- Turned by finger and thumb to set a lamp's brightness or colour; two sit side by side, 40 mm apart, on the lamp's back.
- Shaft: 6 mm diameter with a flat that leaves 4.5 mm. It stands 12 mm out of the lamp's back, and the flat runs along all of that.
- Turns 280 degrees between stops, at finger torque.
- The user must see which way it points.
- Must push on by hand in assembly, stay on in use, and not rub on the lamp.
- 200,000 a year.

This is a moulded ABS cap, 14 mm across and 13 mm high, parted at its open end and drafted 2 degrees. Twelve shallow flutes give the fingers grip.

The bore is D-shaped like the shaft, so the flat carries the torque. It is 11 mm deep: the shaft's end meets the bottom while the knob is still 1 mm clear of the lamp.

Only the last 3 mm grips, at 5.92 mm on the 6 mm shaft. The first 8 mm has up to 0.15 mm of play a side and guides the knob on. A tight fit over the full depth would need much more force to push on and would strain the ABS along its whole length.

A groove in the top, 1 mm wide and 0.4 mm deep, shows the setting. It lies opposite the flat, so every knob points the same way on its shaft.

The part in CadQuery (millimetres):

```python
"""Dimmer knob."""

import math

import cadquery as cq

DRAFT = 0.5
SHAFT_D = 6
SHAFT_FLAT = 4.5
KNOB_D, KNOB_H, KNOB_BORE = 14, 13, 11

outline = (
    cq.Sketch()
    .circle(KNOB_D / 2)
    .parray(KNOB_D / 2 + 0.5, 15, 360, 12)
    .circle(1, mode="s")
    .reset()
    .clean()
)
knob = cq.Workplane("XY").placeSketch(outline).extrude(KNOB_H, taper=2)

for z, play, deep, taper in ((0, 0.15, KNOB_BORE - 3, DRAFT), (KNOB_BORE - 3, -0.04, 3, 0)):  # a lead, then the seat that grips
    r = SHAFT_D / 2 + play
    flat = SHAFT_FLAT - SHAFT_D / 2 + play
    x = math.sqrt(r**2 - flat**2)
    bore = (
        cq.Workplane("XY", origin=(0, 0, z))
        .moveTo(x, -flat)
        .threePointArc((0, r), (-x, -flat))
        .close()
        .extrude(deep, taper=taper)
    )
    knob = knob.cut(bore)

knob = knob.cut(cq.Workplane("XY", origin=(0, 3, KNOB_H)).box(1, 5, 0.8))

result = knob
```
